This piece hangs a 100 kg rope hoist's frame from two trolley pins, 200 a year, indoors. Lengths run from the midpoint between the pins and heights from the frame's seats: the pins lie at ±90 mm, 60.8 mm up, in four steel lugs whose outer faces are 48.5 mm apart and whose 64 mm wide feet end 18.8 mm up, while the frame offers M8 threads at -21.9 and 133.5 mm and M5 threads at 231.5 mm, all in pairs 19 mm apart across the centre line. It lies in notches 61 mm wide and 47 mm deep between a wall at -132 mm and the head's end at 276 mm, and the M8 pair at -21.9 mm pulls down with up to 1,800 N in an emergency stop.

The lugs must join something upright, and the screws need a flat floor, so a channel does both. It is cut from 4.76 mm S235, which welds to the steel lugs, and bent to 58 mm wide, so its flanges touch the lugs' outer faces. They rise 45.8 mm and lap the lugs by 27 mm for the welds.

The floor between the flanges is the weak place. At worst one M8 screw takes the whole 1,800 N, at 14.7 mm from the flange's inner face. Spread over some 50 mm of floor, that is 26,500 / 189 = 140 MPa, three fifths of the yield strength.

The bends have an inside radius of 6 mm and leave the floor flat to 18.3 mm from the centre. A 13 mm screw head reaches 16 mm, so it seats flat. Holes so close to a bend would be drawn out of round, so they are drilled after bending. The cut edges are broken 0.3 mm, and the welded beam is zinc plated.

The model, in build123d:

```python
"""Beam. x runs from the midpoint between the pins; the frame's seats are at z = 151.24, and the centre line is at y = 14.5."""

from build123d import *

HEAVY = 4.76
SLAB = 9.53
BEND_R = 1.25  # inside radius, in thicknesses
CLEAR = {2: 2.4, 3: 3.4, 4: 4.5, 5: 5.5, 6: 6.6, 8: 9}  # ISO 273 clearance holes
EDGE_BREAK = 0.3  # on the cut edges of sheets that are too large to tumble
CUT = Mode.SUBTRACT
X, Y, Z = Vector(1, 0, 0), Vector(0, 1, 0), Vector(0, 0, 1)


def on(point, axis, across=None):
    """The place at point whose z runs along axis."""
    return Plane(point, x_dir=across, z_dir=axis).location


def along_x(x, y=0, z=0):
    """The place of a plate or shaft of the head: its x and y are the head's y and z."""
    return on((x, y, z), X, Y)


def rod(d, start, end, *places, mode=Mode.ADD):
    """A round from start to end along the z of each place."""
    with Locations(*(places or [(0, 0)])):
        with Locations((0, 0, (start + end) / 2)):
            Cylinder(d / 2, abs(end - start), mode=mode)


def bore(d, start, end, *places):
    rod(d, start, end, *places, mode=CUT)


def creases(part):
    """The edges at which two faces of a part meet at an angle."""
    sides = {}
    for face in part.faces():
        for edge in face.edges():
            sides.setdefault(edge, []).append(face)
    return ShapeList(edge for edge, faces in sides.items() if len(faces) == 2 and faces[0].normal_at(edge @ 0.5).get_angle(faces[1].normal_at(edge @ 0.5)) > 30)


def inset(points, by, closed=True):
    """An outline moved to its left: by one distance, or by one for each side."""
    points = [Vector(*p) for p in points]
    ends = list(zip(points, points[1:] + points[:1] * closed))
    by = by if isinstance(by, (list, tuple)) else [by] * len(ends)
    sides = [(a + Z.cross(b - a).normalized() * d, b - a) for (a, b), d in zip(ends, by)]
    pairs = zip(sides[-1:] + sides, sides) if closed else zip(sides, sides[1:])
    corners = [p + u * ((q - p).cross(v).Z / u.cross(v).Z) for (p, u), (q, v) in pairs]
    if not closed:
        corners = [sides[0][0], *corners, sides[-1][0] + sides[-1][1]]
    return [(p.X, p.Y) for p in corners]


def outline(points, radii=0):
    """A flat face through corners, rounded by one radius or by one for each."""
    with BuildSketch() as flat:
        Polygon(*points, align=None)
        for point, r in zip(points, radii if isinstance(radii, (list, tuple)) else [radii] * len(points)):
            if r:
                fillet(flat.vertices().sort_by_distance((*point, 0))[0], r)
    return flat.sketch


def folded(points, t):
    """The section of a bent sheet whose outside runs through points, turning left."""
    bends = len(points) - 2
    return outline([*points, *inset(points, t, False)[::-1]], [0, *[BEND_R * t + t] * bends, 0, 0, *[BEND_R * t] * bends, 0])


COVER_X = (-132, 224)
NOTCH_Y = (-15, 44)
NOTCH_Z = 156
CAP_SCREW_X = 233
GEAR_X, GEAR_T = -29.88, 15.88  # left faces and thicknesses of the frame plates
BEARING_X, BEARING_T = 124, 19.05
END_X = CAP_SCREW_X - 1.5 - SLAB / 2
BEAM_X, BEAM_Y, BEAM_TOP = (COVER_X[0] + 2, END_X + SLAB), (NOTCH_Y[0] + 0.5, NOTCH_Y[1] - 0.5), 197
BEAM_Z, BEAM_MID, BEAM_SCREW_GAP = NOTCH_Z - HEAVY, sum(NOTCH_Y) / 2, 19
BEAM_SCREWS = [(x, BEAM_MID + way * BEAM_SCREW_GAP / 2) for x in (GEAR_X + GEAR_T / 2, BEARING_X + BEARING_T / 2, END_X + SLAB / 2) for way in (-1, 1)]


def beam_as_cut():
    """A channel that lies in the frame plates' notches."""
    near, far = BEAM_Y
    with BuildPart() as beam:
        extrude(along_x(BEAM_X[0]) * folded([(near, BEAM_TOP), (near, BEAM_Z), (far, BEAM_Z), (far, BEAM_TOP)], HEAVY), BEAM_X[1] - BEAM_X[0], dir=X)
        bore(CLEAR[8], BEAM_Z, NOTCH_Z, *BEAM_SCREWS[:4])
        bore(CLEAR[5], BEAM_Z, NOTCH_Z, *BEAM_SCREWS[4:])
    return beam.part


sheet = beam_as_cut()
t = HEAVY

with BuildPart() as piece:
    add(sheet)
    chamfer([edge for edge in creases(piece) if not edge.is_closed and edge.length > 4 * t], EDGE_BREAK)

result = piece.part
```
